A round motor controller, 54 mm across, has to shed its heat into the aluminium housing above it. I'd like the piece that bridges the gap, 1,200 a year.

Take the board's centre as datum. The housing's flat land faces the board's back from x = 17.5 mm outward to a wall at radius 28 mm. Two screws at (0, ±20.5) draw the board up until 0.7 mm is left between board and land. Three live motor pins, 2 mm across, pass through this gap at radius 22.5 mm, at -22.5°, 0° and 22.5° from x. They come out of 4.2 mm holes in the land, which plastic bosses fill. Water that finds its way down the pins must not reach the board. The board vibrates and has to come off for repair.

The gap needs something soft that conducts heat but no current, and seals round live pins. A ceramic-filled silicone gap pad does all three, and it is die cut from sheet.

I take 1 mm sheet. The 0.7 mm gap squeezes it by 30%, so it touches both faces in spite of small errors in height. It isn't glued, so the board comes off.

The outline follows the land: straight at x = 17.5 mm, round at the board's 27 mm radius, and cut off at y = ±17.5 mm, short of the land's corners. Less the land's three holes, that leaves about 220 mm² for the heat. At 3 W/m·K the pad adds roughly 1.1 K for each watt.

The pin holes are 2 mm, the pins' own size. The squeezed silicone hugs them and keeps water off the board.

The part in CadQuery (millimetres):

```python
"""Thermal pad."""

import math
import cadquery as cq

ESC_D = 54
LAND_X = 17.5
THERMAL_T = 1
PHASE_R = 22.5
PHASE_ANGLES = (-22.5, 0, 22.5)
PHASE_PIN = (2, 14)


def polar(radius, angles):
    return [(radius * math.cos(math.radians(a)), radius * math.sin(math.radians(a))) for a in angles]


rim_x = math.sqrt((ESC_D / 2) ** 2 - LAND_X**2)

pad = (
    cq.Workplane("XY")
    .moveTo(LAND_X, -LAND_X)
    .lineTo(rim_x, -LAND_X)
    .threePointArc((ESC_D / 2, 0), (rim_x, LAND_X))
    .lineTo(LAND_X, LAND_X)
    .close()
    .extrude(THERMAL_T)
    .edges("|Z")
    .fillet(0.8)
    .faces(">Z")
    .workplane(origin=(0, 0, 0))
    .pushPoints(polar(PHASE_R, PHASE_ANGLES))
    .hole(PHASE_PIN[0])  # it hugs the pins, against rain
)

result = pad
```
